Left side of a drawer in a damp bathroom; two per cabinet, 4,000 a year. Depths are from the back of the drawer front, heights from the slide's centre line.

The ball slide is 27 mm high and needs 10 to 10.5 mm between the cabinet wall and the face it is screwed to. The drawer's outer face is to run 5.25 mm from that wall, so that little of the slide shows. The slide's blunt 6.3 mm screws, with 9.5 mm of thread beyond the steel, sit at depths 98 and 116.

From the front come bolts at +48 and -48, heads 34 mm in, and dowels at +24 and -24. A 12 mm thick back board stands between the sides at depths 284 to 296, and a 3 mm bottom lies at -70. Free space runs from -83 to +114 in height and to 314 in depth.

The drawer holds 2 kg. A tug on its handle puts 100 N on each side.

The slide decides this part. I sink it in a groove 5 mm deep and 27.5 mm wide, which gives 5.25 + 5 = 10.25 mm of room, the middle of what it accepts. The groove runs right through, so it is a single straight cut.

The board is pine, 306 x 162 x 15 mm, grain along its length. Behind the groove 10 mm remains, enough for the 9.5 mm of screw thread. The two screws bear on 2 x 6.3 x 9.5 = 120 mm² of wood, so a 100 N tug gives 0.8 MPa.

Cams in 12 mm bores on the inner face hold the front. At +48 and -48 they lie well clear of the slide groove. The bottom slides into a groove 3.5 mm wide and 5 mm deep, with 9 mm of wood below it. Two countersunk holes at depth 290 take screws into the middle of the back board.

The model, in CadQuery:

```python
"""Left drawer side, inner face up at Z = 0; Y is the height from the slide's centre line.

X counts from the middle of the length. The front end lies toward hand, at X = -153, so X = depth - 153.
"""

import cadquery as cq

T = 15
OPENING = 320
GROOVE_W = 3.5
GROOVE_D = 5
SYSTEM_D = 5
AXIS = T / 2  # below the bored face
CAM_D, CAM_DEPTH, CAM_SET = 15, 12, 34
BOLT_HOLE = 7
DOWEL_D, DOWEL_L, SEAT = 6, 30, 9
SCREW_HOLE = 4
SCREW_SINK = 7
DRAWER_W, DRAWER_L, DRAWER_H = 309.5, 306, 162
DRAWER_BACK_Y = 284
DRAWER_BACK_T = 12
DRAWER_FIX = 48
DRAWER_DOWEL = 24
BOTTOM_Z = -70
DRAWER_SCREW_Y = DRAWER_BACK_Y + DRAWER_BACK_T / 2
SLIDE_H = 27
SLIDE_T = 10.25  # side room for the slide, the middle of the 10 to 10.5 that it needs
SLIDE_GROOVE, SLIDE_GROOVE_W = SLIDE_T - (OPENING - DRAWER_W) / 2, SLIDE_H + 0.5
CHANNEL_SET = 66  # from the drawer's front
CHANNEL_SCREWS = (32, 50)
BOTH = (-1, 1)

hand = -1
front = hand * DRAWER_L / 2

front_edge = cq.Workplane("YZ", origin=(front, 0, -AXIS))
outer_face = cq.Workplane(cq.Plane(origin=(front, 0, -T), xDir=(1, 0, 0), normal=(0, 0, -1)))

# Board, with cam bores and the bottom's groove in its inner face
side = (
    cq.Workplane("XY")
    .rect(DRAWER_L, DRAWER_H)
    .extrude(-T)
    .pushPoints([(front - hand * CAM_SET, s * DRAWER_FIX) for s in BOTH])
    .circle(CAM_D / 2)
    .cutBlind(-CAM_DEPTH)
    .pushPoints([(0, BOTTOM_Z)])
    .rect(DRAWER_L, GROOVE_W)
    .cutBlind(-GROOVE_D)
)

# Holes for bolts and dowels in the front edge
side = (
    side.copyWorkplane(front_edge)
    .pushPoints([(s * DRAWER_FIX, 0) for s in BOTH])
    .circle(BOLT_HOLE / 2)
    .cutBlind(-hand * CAM_SET)
    .pushPoints([(s * DRAWER_DOWEL, 0) for s in BOTH])
    .circle(DOWEL_D / 2)
    .cutBlind(-hand * (DOWEL_L - SEAT + 1))
)

# Slide groove, channel screws and back screws, from the outer face
side = (
    side.copyWorkplane(outer_face)
    .rect(2 * DRAWER_L, SLIDE_GROOVE_W)
    .cutBlind(-SLIDE_GROOVE)
    .pushPoints([(-hand * (CHANNEL_SET + x), 0) for x in CHANNEL_SCREWS])
    .hole(SYSTEM_D)
    .pushPoints([(-hand * DRAWER_SCREW_Y, s * DRAWER_FIX) for s in BOTH])
    .cskHole(SCREW_HOLE, SCREW_SINK, 90)
)

result = side
```
